Six free-swinging blades have to be carried round at 3,600 rpm by one rotor under a mower's deck, in either direction, through wet grass and against the odd stone. The rotor hangs on a hub with a 12 mm pilot and three M4 threads at a radius of 11 mm; measured down from that hub's seat, the blades lie in two layers at about 2.6 and 12 mm, in pairs on three 4 mm screws at a radius of 62 mm, and the deck's roof is 14 mm above. Each blade is 18 mm wide, reaches 27 mm from its screw, pulls outward with 25 N and must be able to fold right back; the yearly need is 8,000.

Stones and wet grass call for something tough and light, so the disc is moulded in PA6-GF30, 144 mm across with walls of about 3 mm. Each screw carries two blades, 50 N in all. The steel screw and its nut weigh about 5.7 g and add 0.0057 × 0.062 × 377² = 50 N of their own. Over an 8 mm boss that is 100 / (4 × 8) = 3.1 MPa, which PA6-GF30 bears easily, even when damp.

The middle is dished: from the hub's seat the plate steps down 7 mm, to just above the lower blades. The cone ends at a radius of 31 mm. A folding blade's corner reaches in to about 33.5 mm, so it clears the cone.

The bosses stand 1 mm proud of the plate below and of the rim above, so the blades swing over both without rubbing. An upright rim and six ribs stiffen the flat part, with the ribs between the bosses and lower than the rim. The centre hole has 0.05 mm of play a side on the pilot, which keeps the disc in balance.

CAD program (CadQuery, mm):

```python
"""Cutting disc, about its axis; z runs up from the ground, and the hub's seat is at z = 52."""

import math
import cadquery as cq

WALL = 3
DISC_R, PIVOT_R, STATIONS, DISC_SEAT, DISC_SCREW_R = 72, 62, 3, 52, 11
DISC_LOW = 41
DISC_HIGH = 49
HUB_PILOT = 12


def lean(height, degrees=1):
    return abs(height) * math.tan(math.radians(degrees))


def pegs(r, phase, root, tip, d, draft=1):
    """Three round bosses or core pins on a circle of radius r, d across at the tip."""
    peg = cq.Solid.makeCone(
        d / 2,
        d / 2 + lean(root - tip, draft),
        abs(root - tip),
        cq.Vector(0, 0, tip),
        cq.Vector(0, 0, root - tip),
    )
    return cq.Workplane("XY").polarArray(r, phase, 360, 3).eachpoint(lambda loc: peg.moved(loc))


def rib(start, end, root, tip, t=2, draft=0.6):
    """A rib along x from start to end, t thick at its tip."""
    grow = 2 * lean(root - tip, draft)
    return (
        cq.Workplane("XY", origin=((start + end) / 2, 0, root))
        .rect(end - start + grow, t + grow)
        .workplane(offset=tip - root)
        .rect(end - start, t)
        .loft(ruled=True)
    )


low = DISC_LOW + 1

# A half section (r, z), with a radius at some corners
points = [
    (HUB_PILOT / 2 + 0.05, DISC_SEAT),
    (20, DISC_SEAT, 4),
    (31, low + WALL, 3),
    (DISC_R - 2.6, low + WALL),
    (DISC_R - 2.3, DISC_HIGH - 1),
    (DISC_R - 0.3, DISC_HIGH - 1),
    (DISC_R, low),
    (29.5, low, 5),
    (18.6, DISC_SEAT - WALL, 2),
    (HUB_PILOT / 2 + 0.11, DISC_SEAT - WALL),
]
corners = [p[:2] for p in points]
section = cq.Sketch().polygon(corners + corners[:1])
for p in points:
    if len(p) > 2:
        section = (
            section.reset()
            .vertices(cq.selectors.NearestToPointSelector((p[0], p[1], 0)))
            .fillet(p[2])
        )
section = section.reset()

piece = cq.Workplane("XZ").placeSketch(section).revolve(360, (0, 0, 0), (0, 1, 0))

piece = piece.union(pegs(PIVOT_R, 0, low + WALL, DISC_HIGH, 10, 2))
piece = piece.union(pegs(PIVOT_R, 0, low, DISC_LOW, 10, 5))

spoke = rib(26.5, DISC_R - 1.5, low + WALL, DISC_HIGH - 1.5)
for k in range(2 * STATIONS):
    piece = piece.union(spoke.rotate((0, 0, 0), (0, 0, 1), 30 + 180 * k / STATIONS))

piece = piece.cut(pegs(PIVOT_R, 0, DISC_HIGH + 1, DISC_LOW - 1, 4.1, 0.5))
piece = piece.cut(pegs(DISC_SCREW_R, 60, DISC_SEAT + 1, DISC_SEAT - 4, 4.4))

result = piece
```
